- Passes the turning of a long aluminium tube to the input of a strain-wave reducer in a robot's forearm.
- Datum: the end face of the reducer's input shaft, with distances back toward the tube.
- Input shaft: 33.96 mm outside, 21 bore, six M3 threads on a 27.5 circle.
- Tube: 42 mm outside, bored 37.03 at its end, which lies at 5.5 mm. It has two opposite slots, 4.05 wide, open at the end and reaching to 13.5. A sleeve of 42.05 bore, glued over the tube's end, covers them.
- The tube must be free to slide a little, since the forearm's length varies.
- A ball bearing in the tube begins at 20.5.
- A 20 mm shaft runs through the middle at its own speed.
- Torque 1.5 N·m at most, 3,600 rpm; 300 a year.

Torque is small and speed is high, so the hub should be light, concentric and free lengthwise. Turned 6061-T6 suits that.

- A rim of 34 mm bore, 3 mm deep, centres it on the input shaft. Six M3 screws pass through 15.5 mm of hub.
- A spigot of 36.97 mm centres the tube's end with 0.06 mm of play, so the tube can slide.
- Two blind 4 mm holes, 10.5 mm from the datum, take dowel pins that stand in the tube's slots. At 1.5 N·m each pin carries 1,500 / (2 × 19.7) ≈ 38 N, about 4 MPa on the slot's side.
- The holes are blind so that a pin can't work inward onto the shaft. They are 12.8 mm from the axis at their floor, so an 8 mm pin ends 0.2 mm under the tube's surface, and the sleeve keeps it from working outward.
- The 21 mm bore clears that shaft by 0.5 mm all round.
- The spigot ends 5 mm short of the bearing, room for the 3 mm screw heads.

The part in CadQuery (millimetres):

```python
"""J4 hub. z runs along the tube's axis toward the reducer; the brief's datum, the end face of the input shaft, is at z = 767.5 (J4_INPUT_X)."""

import math
import cadquery as cq

CLEARANCE = {3: 3.4, 4: 4.5, 5: 5.5, 6: 6.6, 8: 9, 10: 11, 12: 13.5}
JIG_POINT = 118
BOND = 0.03  # play of a bearing ring that is set in retaining compound

FORE_END = 795


class StrainWave:
    """Hollow strain-wave unit of size 20; the flange's lower face is z = 0, the output is up."""

    bore = 21
    input = 34
    input_pcd = 27.5
    input_z = -31.5


UNIT = StrainWave()
J4_SEAT = FORE_END + 4
TUBE_BEARING = (20, 37, 9)

J4_INPUT_X = J4_SEAT + UNIT.input_z
J4_TUBE_D = 42
J4_TUBE_END = J4_INPUT_X - 4.5
J4_SOCKET_D = TUBE_BEARING[1] + BOND
DRIVE_PIN = (4, 8)
DRIVE_PIN_X = J4_TUBE_END - 6
DRIVE_PIN_R = J4_TUBE_D / 2 - DRIVE_PIN[1] - 0.2
J4_HUB_X = J4_INPUT_X - 15.5
J4_HUB_TOP = J4_INPUT_X + 3

# turned body
hub = (
    cq.Workplane("XZ")
    .polyline([
        (UNIT.bore / 2, J4_HUB_X),
        ((J4_SOCKET_D - 0.06) / 2, J4_HUB_X),
        ((J4_SOCKET_D - 0.06) / 2, J4_TUBE_END),
        (J4_TUBE_D / 2, J4_TUBE_END),
        (J4_TUBE_D / 2, J4_HUB_TOP),
        (UNIT.input / 2, J4_HUB_TOP),
        (UNIT.input / 2, J4_INPUT_X),
        (UNIT.bore / 2, J4_INPUT_X),
    ])
    .close()
    .revolve(360, (0, 0), (0, 1))
)
hub = hub.faces("<Z").edges(cq.selectors.RadiusNthSelector(0)).chamfer(0.3)
hub = hub.faces("<Z").edges(cq.selectors.RadiusNthSelector(-1)).chamfer(1)
hub = hub.faces(">Z").edges(cq.selectors.RadiusNthSelector(-1)).chamfer(0.5)
hub = hub.faces(">Z").edges(cq.selectors.RadiusNthSelector(0)).chamfer(0.4)

# clearance holes for the M3 screws into the input shaft
bolt_holes = (
    cq.Workplane("XY", origin=(0, 0, J4_HUB_X))
    .polarArray(UNIT.input_pcd / 2, 30, 360, 6)
    .circle(CLEARANCE[3] / 2)
    .extrude(J4_INPUT_X - J4_HUB_X)
)

# drive pin holes, reamed to the end of the drill's full diameter
pin_r = DRIVE_PIN[0] / 2
drill_r = pin_r - 0.1
drill_end = DRIVE_PIN_R - 0.1
drill_tip = drill_end - drill_r / math.tan(math.radians(JIG_POINT / 2))
pin_hole = (
    cq.Workplane("XZ", origin=(0, 0, DRIVE_PIN_X))
    .polyline([
        (J4_TUBE_D / 2, 0),
        (J4_TUBE_D / 2, pin_r),
        (DRIVE_PIN_R, pin_r),
        (DRIVE_PIN_R, drill_r),
        (drill_end, drill_r),
        (drill_tip, 0),
    ])
    .close()
    .revolve(360, (0, 0), (1, 0))
)

result = hub.cut(bolt_holes).cut(pin_hole).cut(pin_hole.mirror("YZ"))
```
